- Shuts a fill opening in the top of a disinfectant tank. The tank relies on being airtight: if its outlet valve leaks, the vacuum above the liquid stops the flow.
- The opening is 62 by 110 mm with 15 mm corner radii, in a 3 mm plastic wall. Datum: its centre, on the wall's upper face.
- A loose lid lies 4 mm above that face.
- Sideways, a duct begins 50 mm from the centre and a wall stands 50 mm away on the other side.
- Vacuum: 190 mm of liquid, so 1.9 kPa on 6,600 mm², or 13 N inward.
- Users with wet hands pull it out and push it back at every filling, without tools.
- Two openings per machine, so 2,000 a year.

An airtight fit in a moulded hole, made again at every filling, calls for soft rubber with some squeeze. EPDM stands dilute disinfectant and is pressed in a two-part mould.

Through the 3 mm wall the plug is 0.5 mm larger than the opening all round. Just below the wall a bead stands out 0.9 mm and snaps under the edge. From there it tapers to 1 mm inside the opening at 12 mm depth, so it finds its way in.

A rim 2 mm thick laps the wall by 4 mm. It carries the 13 N of suction and leaves 2 mm under the lid.

The middle is a dish with walls of about 2.5 mm, which lets the sides give as the bead passes. There is no height for a handle on top, so a rib 42 mm long stands in the dish, level with the rim, for two fingers to pinch. The bead is low enough to strip out of the mould.

The model, in CadQuery:

```python
"""Fill plug. Shuts a fill opening airtight, under the lid. Its rim lies on z = 0, its bead passes the wall, and it is pulled by the rib across its dish.."""

import cadquery as cq

WALL = 3  # thickness of the tank's wall round the opening
THIN = 2  # thickness of the plug's rim
FILL_W = 62
FILL_L = 110
FILL_R = 15
FILL_PLUG_H, FILL_PLUG_WALL, FILL_PLUG_LAP, FILL_PLUG_GRIP, FILL_PLUG_BEAD = 12, 2.5, 4, 0.5, 0.9


def rounded(w, l, r):
    return cq.Sketch().rect(w, l).vertices().fillet(r).reset()


def drafted(w, l, r, z0, z1, draft):
    """A round-cornered block, w by l at z0, that narrows by the draft toward z1."""
    return (
        cq.Workplane("XY", origin=(0, 0, z0))
        .placeSketch(rounded(w, l, r))
        .extrude(z1 - z0, taper=draft)
    )


rows = ((0, FILL_PLUG_GRIP), (-WALL, FILL_PLUG_GRIP), (-WALL - 1.5, FILL_PLUG_BEAD), (-FILL_PLUG_H, -1))  # z, and how far it stands beyond the opening
dish = ((THIN, FILL_PLUG_GRIP - FILL_PLUG_WALL), (-WALL - 1.5, FILL_PLUG_GRIP - FILL_PLUG_WALL - 0.1), (FILL_PLUG_WALL - FILL_PLUG_H, -0.5 - FILL_PLUG_WALL))


def outline(z, out):
    return rounded(FILL_W + 2 * out, FILL_L + 2 * out, FILL_R + out).moved(cq.Location(cq.Vector(0, 0, z)))


plug = cq.Workplane("XY").placeSketch(*[outline(*row) for row in rows]).loft(ruled=True)
rim = cq.Workplane("XY").placeSketch(outline(0, FILL_PLUG_LAP)).extrude(THIN)
hollow = cq.Workplane("XY").placeSketch(*[outline(*row) for row in dish]).loft(ruled=True)
rib = drafted(FILL_W - 20, FILL_PLUG_WALL, 1, FILL_PLUG_WALL - FILL_PLUG_H, THIN, 0.6)

result = plug.union(rim).cut(hollow).union(rib)
```
